Castings of up to 250 kg, on bases of at least 300 x 300 mm, stand on this lift-out quarter of a wet blast cabinet's floor, through which slurry and glass bead must drain; 40 a year. Measured from the inner faces of the left and front walls, its level supports run from left to right at 4 to 34, 342 to 402 and 717 to 777 mm from the front; the left wall's lining is 6 mm thick, and the next panels begin 748 mm from the left and from the front. Two upright sockets 31 mm across, at 705 and 730 mm from the left and 92 and 162 mm from the front, pass through its level and carry valves and hoses that stay connected when it is taken out rearward, with levers 40 mm above the supports.

The panel is flat 304 plate, laser-cut, 738 mm square, which in plan leaves 2 mm to the lining and to each neighbour.

Thickness follows from the longest gap between supports, 315 mm. With 2,450 N spread over it, the moment is 2,450 x 315 / 8 = 96,500 N·mm. Holes of 14 mm at 32 mm pitch leave 18 mm in every 32, so a 300 mm strip of 6 mm plate has 169 x 6² / 6 = 1,013 mm³ and sees 95 MPa. Plate of 4 mm would reach 214 MPa, about the yield of 304.

The corner at the sockets is cut away 62 x 180 mm, open to the front. The panel is raised a little, under the levers, and slides back off the valves with the hoses on.

It weighs about 21 kg, so it has two hand slots, 32 x 110 mm, placed between supports where fingers can reach under. Drain holes keep at least 15 mm of metal to slots and cut-out.

The model, in build123d:

```python
"""Left front floor."""

import math
from build123d import *

SHEET = 3
FLOOR_Z = 912  # underside of the panels
PANEL, PANEL_T, PANEL_GAP, PERFORATION, PERFORATION_PITCH = 738, 6, 2, 14, 32
HOSE_NOTCH = (66, 180)
NOTCH_RIM = 20
HAND_HOLE, HAND_HOLE_AT = (32, 110), (295, 150)  # two to lift each panel by
PAIR_X = (-17, 305)
VALVE_BAR_T = 6
SLURRY_HOSE = (31, 19)
AIR_HOSE = (20, 13)


def sin(degrees):
    return math.sin(math.radians(degrees))


def tan(degrees):
    return math.tan(math.radians(degrees))


def point(place, x=0, y=0, z=0):
    return (place * Pos(x, y, z)).position


BOTH = (-1, 1)
PANEL_X = (PANEL + PANEL_GAP) / 2
PAIR_PITCH = (SLURRY_HOSE[0] + AIR_HOSE[0]) / 2
VALVE_BARS = [Pos(x - PAIR_PITCH / 2, 0, FLOOR_Z - SHEET - VALVE_BAR_T) for x in PAIR_X]
CUT = Mode.SUBTRACT


def route(points, radii, closed=False):
    """Straights through the points, with an arc of the given radius at each corner; a negative one is a chamfer."""
    points, edges, ends = [Vector(p) for p in points], [], []
    for k, (here, r) in enumerate(zip(points, radii)):
        if not r:
            ends.append((here, None, here))
            continue
        back, on = (points[k - 1] - here).normalized(), (points[(k + 1) % len(points)] - here).normalized()
        if r < 0:
            ends.append((here - back * r, None, here - on * r))
            continue
        half = back.get_angle(on) / 2
        ends.append((here + back * (r / tan(half)), here + (back + on).normalized() * (r / sin(half) - r), here + on * (r / tan(half))))
    for k, (start, middle, end) in enumerate(ends):
        if middle is not None:
            edges.append(Edge.make_three_point_arc(start, middle, end))
        elif start != end:
            edges.append(Edge.make_line(start, end))
        if closed or k < len(ends) - 1:
            edges.append(Edge.make_line(end, ends[(k + 1) % len(ends)][0]))
    return Wire(edges)


def outline(*corners):
    """A sketch through (x, y) or (x, y, corner radius), facing +z."""
    if sum(a[0] * b[1] - a[1] * b[0] for a, b in zip(corners, corners[1:] + corners[:1])) < 0:
        corners = corners[::-1]
    return Face(route([c[:2] for c in corners], [c[2] if len(c) > 2 else 0 for c in corners], closed=True))


def block(x0, x1, y0, y1, z0, z1, r=0, mode=Mode.ADD):
    """Feature: a rectangle with corners of radius r, extruded from z0 to z1."""
    extrude(Pos(0, 0, z0) * outline((x0, y0, r), (x1, y0, r), (x1, y1, r), (x0, y1, r)), z1 - z0, mode=mode)


def floor_panel(*notches):
    """A perforated lift-out panel about its middle; a notch is (x0, x1, y0, y1)."""
    field, rise = PANEL / 2 - PERFORATION_PITCH, PERFORATION_PITCH * sin(60)
    count = int(field / rise)
    grid = [((i + j % 2 / 2) * PERFORATION_PITCH, j * rise) for j in range(-count, count + 1) for i in range(-count, count + 1)]
    (u, v), (wide, long) = HAND_HOLE_AT, HAND_HOLE
    grips = [(side * u - wide / 2, side * u + wide / 2, v - long / 2, v + long / 2) for side in BOTH]
    clear = lambda x, y: all(not (x0 - NOTCH_RIM < x < x1 + NOTCH_RIM and y0 - NOTCH_RIM < y < y1 + NOTCH_RIM) for x0, x1, y0, y1 in (*notches, *grips))
    holes = [Wire.make_circle(PERFORATION / 2, Plane(origin=(x, y, 0))) for x, y in grid if abs(x) <= field and clear(x, y)]
    with BuildPart() as panel:
        extrude(Face(Wire.make_rect(PANEL, PANEL), holes), PANEL_T, dir=(0, 0, 1))
        for notch in notches:
            block(*notch, 0, PANEL_T, mode=CUT)
        for grip in grips:
            block(*grip, 0, PANEL_T, 12, CUT)
    return panel.part


def hose_notch(k):
    """From a front panel's edge to behind the valves of gun k."""
    middle = point(VALVE_BARS[k]).X - BOTH[k] * PANEL_X
    return middle - HOSE_NOTCH[0] / 2, middle + HOSE_NOTCH[0] / 2, -PANEL / 2, HOSE_NOTCH[1] - PANEL / 2


result = floor_panel(hose_notch(0))
```
